- Job: joins a hydraulic piston rod to the underside of a grinder's table, which it drives back and forth.
- Datum: the table's flat underside, on the rod's vertical plane.
- Rod: axis 43 mm below the datum. The 20 mm rod ends in a shoulder, then a 12 mm stub 34 mm long, M12 over its last 18 mm, for a nut 10.8 mm high.
- Table: two 9 mm holes, 20 mm to each side of the rod's plane, counterbored from above for M8 × 55 screws, which reach 15 mm below the datum.
- Room: a trough 58 mm to each side, its floor 73 mm below the datum.
- Load: up to 1,880 N along the rod, reversing several times a minute for years.
- Oil and some coolant. Yearly need: 20.

The rod pushes 43 mm below the table, so the bracket is a short cantilever: 1,880 N × 43 mm = 81 N·m at the joint. I mill it from C45 flat bar and blacken it.

It is 20 mm thick along the rod. With the nut that makes 30.8 mm, which the 34 mm stub takes, and the thread starts inside the bracket so the nut can tighten. At the top, 64 mm wide less two 8 mm threads, the bending stress is 81,000/3,200 = 25 MPa, low enough for endless reversals. The two screws share about 8 kN when the bracket tips on its edge, 10 mm from their line, which M8 carries.

The M8 threads are cut from the top face, 18 mm deep. The rod's hole is 13.5 mm, so the rod can find its own line before the nut is tightened. The sides taper to a 32 mm wide foot, 12 mm clear of the trough's floor.

The model, in build123d:

```python
"""Rod bracket."""

import math
from build123d import *

X, Y, Z = Vector(1, 0, 0), Vector(0, 1, 0), Vector(0, 0, 1)
ADD, CUT = Mode.ADD, Mode.SUBTRACT
STANDING = (Align.CENTER, Align.CENTER, Align.MIN)
PITCH = {3: 0.5, 4: 0.7, 5: 0.8, 6: 1, 8: 1.25, 10: 1.5, 12: 1.75, 16: 2}
CLEARANCE = {3: 3.4, 4: 4.5, 5: 5.5, 6: 6.6, 8: 9, 10: 11, 12: 13.5}
COUNTERBORE = {3: 6.5, 4: 8, 5: 10, 6: 11, 8: 15, 10: 18, 12: 20}
CAP_HEAD = {3: (5.5, 2.5), 4: (7, 3), 5: (8.5, 4), 6: (10, 5), 8: (13, 6), 10: (16, 8), 12: (18, 10)}  # across, key
BUTTON_HEAD = {3: (5.7, 1.65, 2), 4: (7.6, 2.2, 2.5), 5: (9.5, 2.75, 3), 6: (10.5, 3.3, 4)}  # across, high, key
HEXAGON = {6: (10, 4, 5.2), 8: (13, 5.3, 6.8), 10: (16, 6.4, 8.4), 12: (18, 7.5, 10.8)}  # flats, head, nut
CAP = "ISO4762"
BUTTON = "ISO7380"
HEX = "ISO4017"


def facing(at, way, across=None):
    """A place whose z points along way, and whose x points along across."""
    way = Vector(way)
    return Plane(at, x_dir=across or (Y * way.X if abs(way.X) > 0.99 else X), z_dir=way).location


def grid(xs, ys, zs):
    """Every point with one of these x, y and z."""
    xs, ys, zs = [v if isinstance(v, (tuple, list, range)) else [v] for v in (xs, ys, zs)]
    return [(x, y, z) for x in xs for y in ys for z in zs]


def both(half, middle=0):
    return (middle - half, middle + half)


def polar(radius, angle, centre=(0, 0)):
    return (centre[0] + radius * math.cos(math.radians(angle)), centre[1] + radius * math.sin(math.radians(angle)))


class Screws:
    """Like screws of one joint: places under their heads, the way the heads look, and the grip down to the tapped face."""

    def __init__(self, kind, d, length, way, grip, places):
        self.kind, self.d, self.length, self.way, self.grip, self.places = kind, d, length, way, grip, places
        self.standard = f"{kind} M{d}x{length}"

    def seats(self, frame=Location(), down=0):
        return [frame * facing(at, self.way) * Pos(0, 0, -down) for at in self.places]

    def clear(self, frame=Location(), sunk=0):
        """Drills the clearance holes, with counterbores if the heads are sunk."""
        r, wide = CLEARANCE[self.d] / 2, COUNTERBORE[self.d] / 2
        top = [(0, r), (0, wide), (sunk, wide), (sunk, 0)] if sunk else [(0, r), (0, 0)]
        sink([(-self.grip, 0), (-self.grip, r), *top], self.seats(frame))

    def tap(self, frame=Location(), through=0):
        add(self.tapped(frame, through), mode=CUT)

    def tapped(self, frame, through=0):
        """The tapped holes, through a wall, or blind: two pitches past the tip, and drilled two more."""
        r, pitch = self.d / 2, PITCH[self.d]
        deep = through or math.ceil(self.length - self.grip + 2 * pitch)
        core = [(-deep, 0)] if through else [(-deep, r - pitch / 2), (-deep - 2 * pitch, r - pitch / 2), (-deep - 2 * pitch, 0)]
        return holes([(0, 0), (0, r), (-deep, r), *core], self.seats(frame, self.grip))

    def piece(self):
        return make_screw(self.kind, self.d, self.length)

    def copies(self, *frames):
        return copies(self.piece(), [seat for frame in frames for seat in self.seats(frame)])


BED_H = 935
AXIS_Y = 250
CYLINDER = Pos(600, AXIS_Y, 895)  # axis, at the blind end of the tube
TABLE_Z = (3, 57)
BRACKET_T = 20
BRACKET_SCREWS = Screws(CAP, 8, 55, Z, 40, grid(0, both(20), 40))


def copies(piece, places, frame=Location()):
    return [frame * place * piece for place in places]


def outline(points):
    """A sketch through the corners (u, v) or (u, v, radius)."""
    area = sum(a[0] * b[1] - b[0] * a[1] for a, b in zip(points, [*points[1:], points[0]]))
    with BuildSketch() as sketch:
        Polygon(*[p[:2] for p in (points if area > 0 else points[::-1])], align=None)
        for u, v, *radius in points:
            if radius and radius[0]:
                fillet(sketch.vertices().sort_by_distance((u, v, 0))[0], radius[0])
    return sketch.sketch


def prism(shape, axis, span, mode=ADD):
    """Extrudes corners or a sketch over a span of an axis; (u, v) are (y, z) on X, (x, z) on Y and (x, y) on Z."""
    plane = Plane.YZ if axis is X else Plane.XZ if axis is Y else Plane.XY
    sketch = outline(shape) if isinstance(shape, list) else shape
    extrude(Pos(axis * min(span)) * plane.location * sketch, amount=abs(span[1] - span[0]), dir=axis, mode=mode)


def boss(d, places, way, length, mode=ADD):
    """Cylinders from a point, or from each of a list, along a way."""
    with Locations(*[Plane(at, z_dir=way).location for at in (places if isinstance(places, list) else [places])]):
        Cylinder(d / 2, length, align=STANDING, mode=mode)


def bore(d, places, way, depth):
    boss(d, places, way, depth, CUT)


def turn(profile, axis=Z, mode=ADD, at=(0, 0, 0)):
    """Revolves the corners (place along the axis, radius[, fillet]) about the axis through at."""
    plane = Plane(at, x_dir=axis, z_dir=Y if axis is Z else Z)
    revolve(plane.location * outline(profile), Axis(at, axis), mode=mode)


def holes(profile, places):
    with BuildPart() as hole:
        turn(profile)
    return copies(hole.part, places)


def sink(profile, places):
    """Cuts a stepped hole at each place."""
    add(holes(profile, places), mode=CUT)


def hexagon(flats, axis, span, mode=ADD, centre=(0, 0)):
    prism([polar(flats / math.sqrt(3), 60 * k, centre) for k in range(6)], axis, span, mode)


def make_screw(kind, d, length):
    with BuildPart() as screw:
        shank = [(-length, 0), (-length, 0.4 * d), (0.1 * d - length, d / 2), (0, d / 2)]
        if kind == CAP:
            across, key = CAP_HEAD[d]
            turn([*shank, (0, across / 2), (0.9 * d, across / 2), (d, 0.45 * across), (d, 0)])
            hexagon(key, Z, (0.45 * d, d), CUT)
        elif kind == BUTTON:
            across, high, key = BUTTON_HEAD[d]
            turn([*shank, (0, across / 2), (0.15 * high, across / 2), (0.65 * high, 0.39 * across), (high, 0.25 * across), (high, 0)])
            hexagon(key, Z, (0.4 * high, high), CUT)
        else:
            turn([*shank, (0, 0)])
            if kind == HEX:
                hexagon(HEXAGON[d][0], Z, (0, HEXAGON[d][1]))
            else:
                hexagon(d / 2, Z, (-0.4 * d, 0), CUT)
    return screw.part


down = CYLINDER.position.Z - BED_H - TABLE_Z[0]
with BuildPart() as bracket:
    prism([(-32, 0), (32, 0), (32, -22), (16, down - 18, 6), (-16, down - 18, 6), (-32, -22)], X, both(BRACKET_T / 2))
    bore(CLEARANCE[12], (-BRACKET_T / 2, 0, down), X, BRACKET_T)
    BRACKET_SCREWS.tap()

result = bracket.part
```
